Inside a bicycle pedal, a cleat latch rolls round the spindle without touching it. The sleeve is the latch's own axle. Positions are from its middle.

- Each end turns in a plastic bush, 12.02 mm bore, from 16.5 to 20.5 mm out, then passes a 12 x 1 O-ring in a 13.6 mm groove.
- The housing bores end at ±22.3 mm.
- Four latch rings, bored 12.1 mm, rock on it between the bushes, and a spring coil of 12.4 mm bore surrounds it.
- The spindle inside is 9 mm thick, but at one end it swells from 9 mm at 20.8 mm out to 9.96 mm at 22.8 mm. Keep 0.4 mm of radial clearance.
- Pull of 500 N through the rings.
- Grease, with some water and grit.
- Must fit either way round; 20,000 a year.

Rings rock on the outside and O-rings rub at the ends, so the surface must be hard, smooth and rustproof: 420 stainless tube, turned, hardened and centreless ground to 11.94 mm. That gives 0.08 mm of play in the bushes.

A 10 mm bore leaves a wall of 0.97 mm and clears the 9 mm spindle by 0.5 mm all round. Strength is no concern: 250 N at each end, 7.5 mm from the bush's middle, bends the tube to about 22 MPa.

Where the spindle swells, a straight bore would leave under 0.2 mm at the sleeve's end. A 15° cone, 0.35 mm deep, opens the mouth and restores about 0.5 mm. Both ends have it, so the sleeve cannot be fitted wrongly.

It is 44.3 mm long, 0.15 mm short of the housing at each end. Outside chamfers lead it through the O-rings.

The part in CadQuery (millimetres):

```python
"""Sleeve."""

from math import radians, tan
import cadquery as cq

LEAD_IN = 0.3
SLEEVE_D, SLEEVE_BORE, SLEEVE_PLAY, SLEEVE_END_PLAY = 12, 10, 0.06, 0.15
MOUTH_DEPTH, MOUTH_ANGLE = 0.35, 15  # a cone in each end of the sleeve clears the spindle's taper, whichever way round it is fitted
POCKET_X = 22.3


def turned(profile):
    """A solid of revolution about X from corners (x, radius)."""
    return cq.Workplane("XY").polyline(profile).close().revolve(360, (0, 0, 0), (1, 0, 0))


end, r, mouth_l = POCKET_X - SLEEVE_END_PLAY, SLEEVE_BORE / 2, MOUTH_DEPTH / tan(radians(MOUTH_ANGLE))
sleeve = (
    cq.Workplane("YZ")
    .circle((SLEEVE_D - SLEEVE_PLAY) / 2)
    .extrude(end, both=True)
    .edges("%CIRCLE")
    .chamfer(LEAD_IN)
    .cut(turned([(-end, 0), (end, 0), (end, r + MOUTH_DEPTH), (end - mouth_l, r), (mouth_l - end, r), (-end, r + MOUTH_DEPTH)]))
)

result = sleeve
```
